The wrist of a robot should unplug from its forearm, so that either can be changed alone. Design the panel that holds the two connectors where they meet.

Datum: the forearm's axis. The wrist casting has a round recess, 100 mm across and 5 mm deep, with a 60 mm hole in its floor and four M4 threads on a 70 mm circle at 45 degrees. The forearm tube's spigot, 86 mm inside, enters the same recess.

The panel sockets screw in with M20 x 1 and M16 x 1 threads. Their hexagons are 22 and 18 mm across flats, and both tails pass through the 60 mm hole. Two M5 posts, 48 mm apart across the axis, stand on the panel and carry a clamp for the leads, which twist 150 degrees each way.

It is dry inside, apart from condensation. 300 a year.

The tube's spigot leaves a room of 86 mm diameter, so the plate is a disc of 80 mm, 3 mm clear all round. At 4.76 mm thick it lies just inside the 5 mm recess, and still gives each fine socket thread nearly five turns. Thin aluminium would hold those threads less well when plugs are changed, so I use S235 steel.

The sockets stand at −13 and +15 mm on one line. That keeps 10 mm of metal between their threads, room between the hexagons, and both tails inside the 60 mm hole. The post holes, 5.5 mm, lie on the other line at ±24 mm. Their screw heads, behind the plate, also clear the hole's edge. Four 4.5 mm holes take the mounting screws.

Disc and post holes are laser cut. The rest is drilled and the socket threads are tapped in a jig, and the plate is zinc-plated.

The part in CadQuery (millimetres):

```python
"""Junction plate."""

import cadquery as cq

CLEARANCE = {3: 3.4, 4: 4.5, 5: 5.5, 6: 6.6, 8: 9, 10: 11, 12: 13.5, 16: 17.5}
JUNCTION_D = 80
JUNCTION_T = 4.76
JUNCTION_PCD = 70
JUNCTION_SPAN = 48
JUNCTIONS = ((-13, 20, 17), (15, 16, 12))

JUNCTION_POSTS = [(0, s * JUNCTION_SPAN / 2) for s in (-1, 1)]

part = (
    cq.Workplane("XY")
    .circle(JUNCTION_D / 2)
    .extrude(JUNCTION_T)
    .faces(">Z")
    .workplane()
    .pushPoints(JUNCTION_POSTS)
    .hole(CLEARANCE[5])
    .faces(">Z")
    .workplane()
    .polarArray(JUNCTION_PCD / 2, 45, 360, 4)
    .hole(CLEARANCE[4])
)

for x, d, _ in JUNCTIONS:
    part = part.faces(">Z").workplane(origin=(0, 0, 0)).pushPoints([(x, 0)]).hole(d)

result = part
```
